A forward camera of 0.3 kg sits low in the nose of a spraying drone, ahead of and below a sealed plastic box that has to carry it. With the box's flat underside and its front pair of screw bosses as datum, the bosses for 3.5 mm screws are 43 mm to each side, in two rows 28 mm apart, the second behind; the camera's two M3 screws are 24 mm to each side and 52 mm down, on a face that leans back by 12° and whose lower edge is 63 mm forward and 69 mm down. The canopy leaves a slot 78 mm wide at that face. Spray, vibration and 2 g landings are normal; 2,000 a year.

The camera hangs ahead of its screws, so stiffness matters more than strength, and PA6-GF30 gives it in a ribbed moulding that needs no coating.

The body is a 73 mm wide arm, about 2.5 mm clear of the canopy's slot on each side. It is hollow from above, with 3 mm sides and a 2.4 mm rib along the middle, and the box's flat underside covers the hollow but doesn't seal it. Spray that seeps in would stay there, so the hollow's floor has a 5 mm drain hole on each side of the rib, at its lowest point, 20 mm behind the front screws.

The leaning face is a grid of pockets between 2 mm ribs. Near the camera's screws a 3 mm wall closes it, 14 mm behind the face, with clearance holes for the M3 screws. These holes run level, as the pockets do, but the screws stand square to the leaning face and pass the middle of the wall 15.5 x sin 12° = 3.2 mm lower than they pass the face. Holes at 52 mm down would miss them, so these are 55.2 mm down. They are 4 mm wide at their narrow end, because the slant adds 3 x tan 12° = 0.6 mm to the room that a 3 mm screw needs. A small hook hangs under the lower edge. Four ears, 3 mm thick, reach out to the box's bosses. Inside corners are rounded to 1.5 mm against cracks from vibration, except two kinds that are drawn sharp: the ears' upright corners against the arm, which need the same 1.5 mm before the mould is cut, and the hook's root, which needs 0.5 mm.

The part in FreeCAD (millimetres):

```python
"""Nose bracket, in the drone's coordinates: z is up and the nose points to -y. The box's underside is at z = 359, its front pair of bosses at y = -352."""

import math
import FreeCAD as App
import Part
from FreeCAD import Vector

DRAFT = 1
LONG_DRAFT = 0.6
NOSE_W, NOSE_LOW, NOSE_Y, NOSE_LEAN, NOSE_BACK = 73, 290, -415, 12, -312
NOSE_SCREWS = [(43, -352), (43, -324)]
CAMERA_HOLES = [(24, 307)]  # x and z on the leaning face, for two M3
AVIONICS_FLOOR = 359


def sin(degrees):
    return math.sin(math.radians(degrees))


def cos(degrees):
    return math.cos(math.radians(degrees))


def tan(degrees):
    return math.tan(math.radians(degrees))


def both_sides(half):
    """The whole outline, or pattern, of which half lies at +x."""
    return [*half, *((-x, y) for x, y in reversed(half) if x)]


def outline(x0, x1, y0, y1, z, radius=0):
    """A rectangle as a wire at height z, its corners rounded."""
    if not radius:
        return Part.makePolygon([Vector(x, y, z) for x, y in ((x0, y0), (x1, y0), (x1, y1), (x0, y1), (x0, y0))])
    centres = [(x1 - radius, y0 + radius, 270), (x1 - radius, y1 - radius, 0), (x0 + radius, y1 - radius, 90), (x0 + radius, y0 + radius, 180)]
    arcs = [Part.makeCircle(radius, Vector(x, y, z), Vector(0, 0, 1), angle, angle + 90) for x, y, angle in centres]
    edges = []
    for arc, following in zip(arcs, [*arcs[1:], arcs[0]]):
        edges += [arc, Part.makeLine(arc.Vertexes[-1].Point, following.Vertexes[0].Point)]
    return Part.Wire(edges)


def pad(x0, x1, y0, y1, start, end, draft, radius=0):
    """A rectangular prism from z = start to z = end, which narrows by the draft on the way."""
    by = abs(end - start) * tan(draft)
    foot = outline(x0, x1, y0, y1, start, radius)
    head = outline(x0 + by, x1 - by, y0 + by, y1 - by, end, radius - by if radius else 0)
    return Part.makeLoft([foot, head], True, True)


def side_prism(points):
    """A prism along x, wider than the bracket, on a polygon of y and z."""
    wire = Part.makePolygon([Vector(-NOSE_W, y, z) for y, z in [*points, points[0]]])
    return Part.Face(wire).extrude(Vector(2 * NOSE_W, 0, 0))


def bore(d, start, end, d_end=None):
    """A round hole between two points."""
    start, axis = Vector(*start), Vector(*end) - Vector(*start)
    if d_end:
        return Part.makeCone(d / 2, d_end / 2, axis.Length, start, axis)
    return Part.makeCylinder(d / 2, axis.Length, start, axis)


def nearest_edge(shape, point):
    vertex = Part.Vertex(Vector(*point))
    return min(shape.Edges, key=lambda edge: edge.distToShape(vertex)[0])


def lean(z):
    return NOSE_Y + (z - NOSE_LOW) * tan(NOSE_LEAN)


NOSE_DEPTH, NOSE_ARM, NOSE_HOLLOW = 17, 317, -382
NOSE_R = 1.5  # inside corners of the pockets, the hollow and the arm, and under the ears


def nose_cells():
    """The pockets of the ribbed face that takes the camera."""
    columns = [(-NOSE_W / 2 + 3.2, -14.4), (-12.4, 12.4), (14.4, NOSE_W / 2 - 3.2)]
    depth = (NOSE_DEPTH - 3) / cos(NOSE_LEAN)
    low, high = NOSE_LOW - 5, NOSE_LOW + 35
    before_wall = side_prism([(NOSE_Y - 5, low), (lean(low) + depth, low), (lean(high) + depth, high), (NOSE_Y - 5, high)])
    cells = []
    for z0, z1 in ((1.5, 5.5), (7.5, 28), (30, 51), (53, 65)):
        for x0, x1 in columns:
            pocket = pad(x0, x1, NOSE_LOW + z0, NOSE_LOW + z1, 2 - NOSE_Y, 3 - NOSE_HOLLOW, LONG_DRAFT)
            pocket = pocket.rotated(Vector(0, 0, 0), Vector(1, 0, 0), 90)
            if z1 <= 28:  # the lower rows end at the leaning back wall, the upper ones at the arm's hollow
                pocket = pocket.common(before_wall)
            cells.append(pocket.makeFillet(NOSE_R, [e for e in pocket.Edges if e.CenterOfMass.y > NOSE_Y]))
    for x, z in both_sides(CAMERA_HOLES):
        z -= (NOSE_DEPTH - 1.5) * sin(NOSE_LEAN)  # the screws stand square to the face, and pass the wall's middle so much lower
        cells.append(bore(4.2, (x, NOSE_Y + NOSE_DEPTH - 1, z), (x, NOSE_Y + NOSE_DEPTH + 4.8, z), 4))
    return cells


top, back = AVIONICS_FLOOR, NOSE_DEPTH / cos(NOSE_LEAN)
side = [(NOSE_Y, NOSE_LOW), (NOSE_Y + back, NOSE_LOW - back * sin(NOSE_LEAN) * cos(NOSE_LEAN) + 2), (lean(NOSE_ARM) + back, NOSE_ARM), (NOSE_BACK - 16, NOSE_ARM - 4), (NOSE_BACK, NOSE_ARM + 14), (NOSE_BACK + 1, top), (lean(top), top)]
bracket = pad(-NOSE_W / 2, NOSE_W / 2, -500, -250, top, NOSE_LOW - 10, LONG_DRAFT).common(side_prism(side))
bracket = bracket.makeFillet(NOSE_R, [nearest_edge(bracket, (0, *side[2]))])

hollow_side = side_prism([(-420, NOSE_ARM + 4), (NOSE_BACK - 17.5, NOSE_ARM - 1), (NOSE_BACK - 1, NOSE_ARM + 17.5), (NOSE_BACK, top), (-420, top)])
for x0, x1 in ((-NOSE_W / 2 + 3, -1.2), (1.2, NOSE_W / 2 - 3)):
    hollow = pad(x0, x1, NOSE_HOLLOW, NOSE_BACK - 2, top, NOSE_ARM - 4, LONG_DRAFT).common(hollow_side)
    hollow = hollow.makeFillet(NOSE_R, [e for e in hollow.Edges if e.CenterOfMass.z < top - 1])
    bracket = bracket.cut(hollow)

for x, y in both_sides(NOSE_SCREWS):  # ears
    ear = pad(x * 0.95 - 6.5, x * 0.95 + 6.5, y - 6, y + 6, top, top - 3, DRAFT, 2)
    bracket = bracket.fuse(ear).removeSplitter()
    bracket = bracket.makeFillet(NOSE_R, [nearest_edge(bracket, (math.copysign(NOSE_W / 2, x), y, top - 3))])
    bracket = bracket.cut(bore(4, (x, y, top - 3), (x, y, top)))

bracket = bracket.cut(nose_cells())
for x in (17, -17):  # drains, at the lowest point of the hollow's floor
    bracket = bracket.cut(bore(5, (x, NOSE_BACK - 20, NOSE_ARM - 5), (x, NOSE_BACK - 20, NOSE_ARM + 2), 5.2))
hook = pad(-10, 10, NOSE_Y + 1, NOSE_Y + 5, NOSE_LOW + 1, NOSE_LOW - 3, 2 * DRAFT)  # the camera's hook
bracket = bracket.fuse(hook).removeSplitter()

result = bracket
Part.show(result)
```
